Under the walkable deck of a robot track run two long supports, 250 mm apart; 300 are needed a year. From this part's mid-length, 45 mm square posts with M12 threads in their tops stand at -1,312.5, -407.5, 497.5 and 1,402.5 mm. The deck's underside lies 45 above the posts. Its two sheets are each 1,615 long and meet over the middle; their M6 countersunk screws come down at ±51.5, ±555.5, ±1,059.5 and ±1,563.5 and reach 12 mm below the sheet. A person at the deck's outer edge puts 1.55 kN on the nearer support. Parts of the moving carriage pass 75 mm outboard of its centre line. The deck gets its protective earth from the posts, through this part.

The deck's screws need thread and the posts' screws need access, so I use a hollow extrusion in 6063-T6, 45 mm square. Its walls are 4 mm, except the top, which is 10 to hold M6 threads without inserts. Over each post a 22 mm hole in the top lets the M12 head down onto the bottom wall, which has a 13.5 hole. The piece is 3,200 long and stops 15 short of the deck at each end. The worst place is the end post with the longer overhang: 1.55 kN at the deck's end, 302 mm out, on a section weakened by both holes (about 6,200 mm³) gives 75 MPa. Midway between posts it is about 41 MPa. The threads have a small countersink, so no burr lifts the sheet. The aluminium stays bare, as an anodised skin would insulate the deck from the posts' earth.

CAD program (CadQuery, mm):

```python
"""Bearer."""

import cadquery as cq

SIDES = (-1, 1)
CLEAR = {4: 4.5, 5: 5.5, 6: 6.6, 8: 9, 10: 11, 12: 13.5, 16: 17.5}
BEAM_CORNER = 2
STATION_PITCH = 905
STATIONS = [(k - 1.5) * STATION_PITCH for k in range(4)]
COVER_L = 1615
COVER_Y = -45
COVER_YS = [COVER_Y + s * COVER_L / 2 for s in SIDES]  # two sheets
BEARER_W, BEARER_WALL, BEARER_TOP, BEARER_L, BEARER_ACCESS = 45, 4, 10, 3200, 22  # bearers
COVER_SCREWS = [(k - 1.5) * 504 for k in range(4)]
BEARER_TAPS = [centre + y - COVER_Y for centre in COVER_YS for y in COVER_SCREWS]
BEARER_SINK = 7


def bearer_section():
    """A square hollow section; its top wall is thick enough for the cover's threads."""
    bore = (
        cq.Workplane("XY", origin=(0, 0, BEARER_WALL))
        .box(BEARER_W - 2 * BEARER_WALL, BEARER_L, BEARER_W - BEARER_WALL - BEARER_TOP, centered=(True, True, False))
        .edges("|Y")
        .fillet(BEAM_CORNER)
    )
    return cq.Workplane("XY").box(BEARER_W, BEARER_L, BEARER_W, centered=(True, True, False)).cut(bore)


result = (
    bearer_section()
    .faces(">Z")
    .workplane(origin=(0, 0, BEARER_W))
    .pushPoints([(0, y - COVER_Y) for y in STATIONS])
    .cboreHole(CLEAR[12], BEARER_ACCESS, BEARER_TOP + BEARER_WALL)
    .faces(">Z")
    .workplane(origin=(0, 0, BEARER_W))
    .pushPoints([(0, y) for y in BEARER_TAPS])
    .cskHole(6, BEARER_SINK, 90, depth=BEARER_TOP)
)
```
